This visible pipe joins a pool cleaner's turning valve chamber to the hose. Distances are from the chamber's shoulder.

- Chamber socket: bore 38.5 mm at the bottom, widening to 40.2 mm at 37 mm. Two opposite windows, 11.2 mm wide, have their upper edge at 34.1 mm. Each is in a springy tongue, 17 mm wide, between slits that run from the socket's mouth at 38 mm down to 12 mm. Seal at the bottom with a 36 x 1.5 mm O-ring.
- Bearing: 40.4 mm bore, from 66 to 78 mm. It has two grooves, 12 mm wide and 42.1 mm across, and the pipe goes in through it from above.
- Hose cuff: standard taper, 38 mm mean diameter, 1° a side, 36 mm long. It is pushed on and pulled off by hand.
- End face at 224.5 mm, carrying a ring of 33 to 36.4 mm.
- An inner pipe of 27.6 mm runs through. Four fins on it, 2 mm thick and 30.9 mm across, centre it in the bore at 124 to 132 mm. Leave 155 mm² or more round it.
- Hauled by the hose with 60 N. Sun and chlorinated water; 30,000 a year.

It stands in the sun, so it is ASA, injection moulded round two cores that meet inside. The bore narrows from both ends to 31.4 mm, which gives each core half a degree of draft and leaves 176 mm² round the inner pipe, or 163 mm² where its fins stand.

The body is 40 mm across, 0.2 mm clear of the bearing all round. Two barbs, 11 mm wide and 1 mm proud, slip through the bearing's grooves and snap into the windows. They take pull and twist: 60/(2 x 11 x 0.9) is 3 MPa of bearing.

The lower end is stepped to 36.1 mm for the O-ring. The gap to the socket is 1.2 mm, so the cord is squeezed by a fifth.

At the top is the hose's taper, with one low barb. A rigid pipe doesn't give way as a soft hose end does, so more barbs would make the cuff hard to pull off. A 50.6 mm flange, with a 4 mm radius under it, stops the cuff. Three shallow spiral grooves mark the visible length. The outside is moulded in two halves, whose parting lines run through the middle of the barbs. Grooves that ran right round would be undercut within 14° of those lines, by up to 0.2 mm, and would need three slides. So they stop 17° short of the lines on either side, which leaves gaps of 12 mm and gives the grooves 3° of draft. Their ends slope at 45° along the pipe, since blunt ends in line with the axis would be undercut too, by up to 0.2 mm.

The model, in CadQuery:

```python
"""Outer pipe. Latches in the chamber's neck, turns in the bearing above it and takes the hose.
The solid's z = 0 is the chamber's shoulder; the names in _AT count from 198 mm below it."""

import math
import cadquery as cq

WALL = 2.5
NECK_AT = 225
NUT_SPIGOT = 24
NUT_AT = NECK_AT - NUT_SPIGOT
BALL_D = 3.5
RACE_DEPTH = 0.25
END_PLAY = 0.1
SHOULDER_AT, LEDGE_R, CHAMBER_NECK = NUT_AT - BALL_D + 2 * RACE_DEPTH, 16.9, 38
LATCH_W, LATCH_Z, LATCH_H, LATCH_BARB = 11, 34, 3.5, 1  # two barbs of the outer pipe stand in windows of the neck, against pull and twist
SEAL_R = 18.05
SEAL_W = 2.2
SOCKET = [(19.25, 0), (19.3, 4), (19.8, 7), (20.1, CHAMBER_NECK - 1)]  # radius, z: wide enough above the seat for the O-ring to pass the slits untouched
PIPE_R, PIPE_AT = 20, SHOULDER_AT
PIPE_BORE_R, PIPE_WAIST_R, PIPE_WAIST_AT = LEDGE_R, 15.7, 326  # the bore narrows from both ends
FLANGE_AT, FLANGE_R, FLARE_R = 384, 25.3, 4
SPIRALS, SPIRAL_AT, SPIRAL_TURN, SPIRAL_LEAD, SPIRAL_W, SPIRAL_DEPTH = 3, 281, 75, 96, 1.6, 0.25
PARTING_GAP = 17  # the grooves stop so many degrees short of the mould's parting lines, which run through the barbs
JOINT_D, JOINT_TAPER, SPIGOT_L, SPIGOT_BORE_R = 38, 1, 36, 16.6  # the diameter holds half way along the male end
SERRATIONS, SERRATION_STEP, CUFF_STRETCH = 3, 10, 0.4  # low barbs stretch the cuff's radius by so much
PIPE_SERRATIONS = 1  # on the rigid pipe one barb grips as three do on the hose's soft end, so the cuff goes on and off by hand
HOSE_AT = FLANGE_AT + WALL


def slope(degrees):
    return math.tan(math.radians(degrees))


def profile(*points):
    """A closed outline of straight lines; as (radius, z) it is a section to revolve."""
    return cq.Workplane("XZ").polyline(points).close()


def cuff_bore(z):
    """The radius of the hose joint's taper, so far in from the cuff's mouth."""
    return JOINT_D / 2 + (SPIGOT_L / 2 - z) * slope(JOINT_TAPER)


def male_end(root, serrations):
    """The (radius, z) outline of a hose joint's male end, from its root over barbs and tip into its bore."""
    barbs = [point for k in range(serrations) for z in [(SPIGOT_L - SERRATIONS * SERRATION_STEP) + k * SERRATION_STEP]
             for point in ((cuff_bore(z), z), (cuff_bore(z) + CUFF_STRETCH, z + 0.1), (cuff_bore(z) + CUFF_STRETCH, z + 1), (cuff_bore(z + 4), z + 4))]
    tip = [(cuff_bore(SPIGOT_L - 1), SPIGOT_L - 1), (cuff_bore(SPIGOT_L) - 0.5, SPIGOT_L), (SPIGOT_BORE_R, SPIGOT_L)]
    return [(r, root + z) for r, z in ((cuff_bore(0), 0), *barbs, *tip)]


def spiral(low, high):
    """One of the shallow left-hand grooves round the outer pipe."""
    z = low - 2 * SPIRAL_W
    path = cq.Wire.makeHelix(SPIRAL_LEAD, high - low + 4 * SPIRAL_W, PIPE_R, cq.Vector(0, 0, z), lefthand=True)
    section = profile((PIPE_R - SPIRAL_DEPTH, z), (PIPE_R + SPIRAL_DEPTH, z - SPIRAL_W), (PIPE_R + SPIRAL_DEPTH, z + SPIRAL_W))
    # Ends that slope along the pipe come out of the mould; the sweep's own blunt ends would be undercut
    ends = profile((PIPE_R - 1, low + 1), (PIPE_R + 1, low - 1), (PIPE_R + 1, high + 1), (PIPE_R - 1, high - 1))
    return section.sweep(path, isFrenet=True).intersect(ends.revolve(360, (0, 0, 0), (0, 1, 0)))


flange, cuff, barb = FLANGE_AT - PIPE_AT, HOSE_AT - PIPE_AT, PIPE_R + LATCH_BARB
pilot = [(r - END_PLAY, z + 0.5) for r, z in SOCKET[1:]]

barbs = (
    profile((PIPE_R - 1, LATCH_Z - LATCH_H), (PIPE_R - 0.2, LATCH_Z - LATCH_H), (barb, LATCH_Z - 0.6), (barb, LATCH_Z),
            (PIPE_R - 1, LATCH_Z))
    .revolve(360, (0, 0, 0), (0, 1, 0))
    .intersect(cq.Workplane("XY").box(4 * PIPE_R, LATCH_W, LATCH_Z, centered=(True, True, False)))
)

groove = spiral(SPIRAL_AT - PIPE_AT, flange - FLARE_R - 1)
parting = cq.Workplane("XY").box(4 * PIPE_R, 2 * PIPE_R * math.sin(math.radians(PARTING_GAP)), flange, centered=(True, True, False))

outline = [(PIPE_BORE_R, 0), (SEAL_R - 0.3, 0), (SEAL_R, 0.3), (SEAL_R, SEAL_W), (SOCKET[0][0] - END_PLAY, SEAL_W), *pilot,
           (PIPE_R, flange), (FLANGE_R - 0.5, flange + 0.4), (FLANGE_R, flange + 1), (FLANGE_R, cuff - 0.2), *male_end(cuff, PIPE_SERRATIONS),
           (PIPE_WAIST_R, PIPE_WAIST_AT - PIPE_AT)]
section = (
    cq.Sketch()
    .polygon([*outline, outline[0]])
    .vertices(cq.selectors.NearestToPointSelector((PIPE_R, flange, 0)))
    .fillet(FLARE_R)
)
part = cq.Workplane("XZ").placeSketch(section).revolve(360, (0, 0, 0), (0, 1, 0)).union(barbs)
for k in range(SPIRALS):
    part = part.cut(groove.rotate((0, 0, 0), (0, 0, 1), SPIRAL_TURN + k * 360 / SPIRALS).cut(parting))

result = part
```
